- Keeps a steel rack from sliding on a robot's round metal deck. This piece covers one 30° sector, from 0° to 30°.
- Deck: 680 mm across with a 220 mm opening, flat. Further pads lie on both sides.
- Screw heads flush in the deck, on both edge lines of the sector: 13.5 mm wide at radius 153, 11.2 mm at radius 123. They must stay reachable.
- On the 0° line at radius 190, a lifting eye with a 25 mm collar is screwed down onto the deck now and then.
- Holding: glued to the deck, with two M4 countersunk screws at 15°, at radius 226 and 315. Their heads may not touch the rack.
- Load: 5.9 kN in all, at worst on one pad, with 600 N sideways.
- Coolant and oil drip on it.
- 1,200 a year.

Oil rules out natural rubber, so the pad is nitrile. It is cut from 4 mm sheet with a steel-rule die, which suits a flat shape with many notches, and the two countersinks follow in a jig. At 4 mm the M4 heads sink 0.1 mm below the face.

The pad's edges stop 1.5 mm short of the sector lines, which leaves 3 mm between neighbours, and the outer edge lies 1 mm inside the deck's rim so that it doesn't catch. Notches of 14 and 12 mm diameter free the deck's screws, so these come out with the pads in place. On the 0° edge, half of a 26 mm hole lets the eye's collar seat on metal instead of rubber.

About 25,700 mm² remains. Even with the whole rack on one pad that is 0.23 N/mm², and the sideways push asks for a friction of 0.1. Dry nitrile on steel gives several times that, but an oil film on this smooth face can bring it down to about 0.1, so under the drips the hold isn't assured. Before the die is ordered, a loaded steel plate on an oiled pad must bear a sideways pull of a fifth of its load; if it slips, the sheet needs a grooved face that lets the oil out.

The part in CadQuery (millimetres):

```python
"""Leading pad."""

import math
import cadquery as cq

DECK_D = 680
DECK_BORE = 220
PADS, PAD_T, PAD_GAP, PAD_SCREW_R, PAD_NOTCH = 12, 4, 3, (226, 315), 14
DECK_SCREW_R = 153
DECK_HOLE_R = 190
DECK_HOLE_D = 26
INNER_SCREW_R = 123
INNER_NOTCH = 12
CLEAR = {3: 3.4, 4: 4.5, 5: 5.5, 6: 6.6, 8: 9, 10: 11}


def polar(r, angle):
    return r * math.cos(math.radians(angle)), r * math.sin(math.radians(angle))


def countersink(body, points, thread, z):
    """Clearance holes with the seat of an ISO 10642 head."""
    return (
        body.copyWorkplane(cq.Workplane("XY", origin=(0, 0, z)))
        .pushPoints(points)
        .cskHole(CLEAR[thread], 2 * (1.12 * thread + 0.1), 90)
    )


def pad_screws(k=0):
    return [polar(r, 360 / PADS * (k + 0.5)) for r in PAD_SCREW_R]


notched = 0

ring = cq.Workplane("XY").circle(DECK_D / 2 - 1).circle(DECK_BORE / 2).extrude(PAD_T)
pad = (
    cq.Workplane("XY")
    .polyline([(0, 0), (DECK_D, 0), polar(DECK_D, 360 / PADS)])
    .close()
    .extrude(PAD_T)
    .intersect(ring)
)

for angle in (0, 360 / PADS):
    gap = (
        cq.Workplane("XY")
        .transformed(rotate=(0, 0, angle))
        .rect(2 * DECK_D, PAD_GAP)
        .extrude(PAD_T)
    )
    pad = pad.cut(gap)
    notches = [(DECK_SCREW_R, PAD_NOTCH), (INNER_SCREW_R, INNER_NOTCH)]
    if angle == notched:
        notches.append((DECK_HOLE_R, DECK_HOLE_D))
    for r, d in notches:
        pad = pad.cut(
            cq.Workplane("XY").moveTo(*polar(r, angle)).circle(d / 2).extrude(PAD_T)
        )

pad = countersink(pad, pad_screws(), 4, PAD_T)

result = pad
```
